A plastic cover closes over a robot's arm motor, and this piece keeps splashes and dust out of the joint (IP54). Datum: the motor's axis, x and y in the joint's plane.

- The cover's rim: corners (±76.5, 66) and (±62, −70), rounded 5; top and bottom edges arched to y 70 and −76.
- A bulge on the −x side joins the rim: (−40, 46), (−144, 44), (−157, 6), (−144, −32), (−40, −34).
- The rim is 3 wide. At the screws it fills the corners, inward to (±58, 51), (−46, −57.5) and (46, −51).
- Screw bushes, 6.1 across, pass through at (±68, 60) and (±54.5, −65). They hold the closed gap at 1.2.
- Keep clear: the drive's 120 opening, and cable nuts 30 across flats at (−90, 0) and (−126, 0).
- The cover comes off for repairs.
- 900 a year.

The bushes fix the gap at 1.2 mm, so the seal must be soft enough to close without bowing a plastic rim. I use 2 mm sheet of closed-cell EPDM foam, which is squeezed by 40 %; open cells would soak up the splashes. It is cut in one piece on a steel-rule die, so there is no joint to leak.

The outside follows the cover's rim. The band is about 6 mm wide, twice the rim's wall, so the rim still lands on foam if the gasket lies a little off. At the four screws the foam fills the corners, 1 mm past the rim's own corner lands.

The screw holes are 6.6 mm, so the bushes pass without dragging the foam along. They also locate the gasket while the cover goes on. One opening runs from the motor into the bulge and leaves the cable nuts free.

The model, in build123d:

```python
"""Cover gasket."""

import math
from build123d import *

GASKET_T = 2
GASKET_W = 6
BUSH_ROOM = 6.6
COVER_CORNER_R = 5
COVER_WALL = 3
COVER_ROOT = [(76.5, 66), (0, 70), (-76.5, 66), (-62, -70), (0, -76), (62, -70)]  # corner, crown, corner; above, then below
COVER_SCREWS = [(68, 60), (-68, 60), (-54.5, -65), (54.5, -65)]
COVER_SCOOPS = [((61, 54), (52.5, 50.5)), ((-61, 54), (-58, 50.5)), ((-49, -60.5), (-46.5, -58.2)), ((49, -54), (45.5, -51))]  # a corner at each screw; only the first of each pair, at the rim, is used here
SCOOP_R = 2.5
BULGE_ROOT = (40, -144, 38, -157)
BULGE_FROM, BULGE_RISE, BULGE_R = -40, 6, 4.5


def cover_section(points, inset=0):
    """Two arched faces between two slanted ones."""
    a, top, b, c, bottom, d = [(x - math.copysign(inset, x) * (k % 3 != 1), y - math.copysign(inset, y)) for k, (x, y) in enumerate(points)]
    with BuildSketch() as outline:
        with BuildLine():
            ThreePointArc(a, top, b)
            Line(b, c)
            ThreePointArc(c, bottom, d)
            Line(d, a)
        make_face()
        fillet(outline.vertices(), COVER_CORNER_R - inset if inset < COVER_CORNER_R else 1)
    return outline.sketch


def bulge_section(sizes, inset=0):
    wall, eaves_x, eaves, ridge = sizes
    half = [(BULGE_FROM, wall - inset), (eaves_x + 0.7 * inset, eaves - inset)]
    with BuildSketch() as outline:
        with Locations((0, BULGE_RISE)):
            Polygon(*half, (ridge + 1.06 * inset, 0), *[(x, -y) for x, y in half[::-1]], align=None)
        fillet([v for v in outline.vertices() if v.X < BULGE_FROM - 1], max(BULGE_R - inset, 1))
    return outline.sketch


def scoop_section(corner, inset=0):
    """A square that leaves foam standing round one corner screw; the inset moves it inward."""
    sx, sy, size = math.copysign(1, corner[0]), math.copysign(1, corner[1]), 44
    with BuildSketch() as outline:
        with Locations((corner[0] + sx * (size / 2 - inset), corner[1] + sy * (size / 2 - inset))):
            RectangleRounded(size, size, SCOOP_R + inset)
    return outline.sketch


def cover_rim(hole):
    with BuildSketch() as outline:
        add(cover_section(COVER_ROOT))
        add(bulge_section(BULGE_ROOT))
        with Locations(*COVER_SCREWS):
            Circle(hole / 2, mode=Mode.SUBTRACT)
    return outline.sketch


def cover_gasket_outline():
    with BuildSketch() as opening:
        add(cover_section(COVER_ROOT, GASKET_W))
        for root, _ in COVER_SCOOPS:
            add(scoop_section(root, COVER_WALL + 1), mode=Mode.SUBTRACT)
        add(bulge_section(BULGE_ROOT, GASKET_W))
    with BuildSketch() as outline:
        add(cover_rim(BUSH_ROOM))
        add(opening.sketch, mode=Mode.SUBTRACT)
    return outline.sketch


with BuildPart() as gasket:
    extrude(cover_gasket_outline(), amount=GASKET_T, dir=(0, 0, 1))  # at its free thickness

result = gasket.part
```
